- Sets the height of a tablet press's lower punch, so that the raised punch ends flush with the die's face and the finished tablet can be pushed off.
- It lies at the bottom of a round pocket in the lower platen, 97 mm in diameter and 15 mm deep. On it lie a hardened backing plate, 95.5 mm across and 10 mm thick with edges broken by 0.6 mm, and then the punch's head, which enters the pocket by 4 mm.
- The gap left for this part is 1.0 mm nominally. Tolerances make it anything from 0.4 to 1.6 mm, and the fitter measures it on each machine.
- Six screw wells, 20 mm in diameter on a 54 mm circle, open into the pocket's floor.
- Load: 588 kN straight down, 8 times a minute.
- Some chlorine dust gets into the pocket.
- 60 machines a year, one in each.

The gap differs from machine to machine, so this is a plain disc that the fitter picks by thickness, from 0.4 to 1.6 mm; the nominal one is 1 mm. Grinding each punch to length instead would tie it to one machine.

I laser-cut it from 304 sheet, which withstands the chlorine dust better than plain shim steel, and tumble off the burr, since a burr would hold the punch high.

The diameter is 96 mm, 0.5 mm a side less than the pocket, so it drops in, and it is wider than the backing plate. It needs no holes: the pocket and the parts above trap it.

Within its broken edges the backing plate presses on 6,984 mm², and the screw wells take six times 314 mm² out of that. 588,000 N / 5,100 mm² = 115 MPa, about half of what 304 yields at. The 10 mm backing plate bridges the wells, so the thin sheet isn't pushed into them.

The model, in FreeCAD:

```python
"""Punch shim. Its thickness is chosen at fitting, from 0.4 to 1.6, to bring the raised lower punch flush with the die."""

import FreeCAD as App
import Part
from FreeCAD import Vector

UP = Vector(0, 0, 1)
ORIGIN = Vector(0, 0, 0)
PUNCH_HEAD_D = 96
SHIM_T = 1

d = PUNCH_HEAD_D
length = SHIM_T

result = Part.makeCylinder(d / 2, length, ORIGIN, UP)
Part.show(result)
```
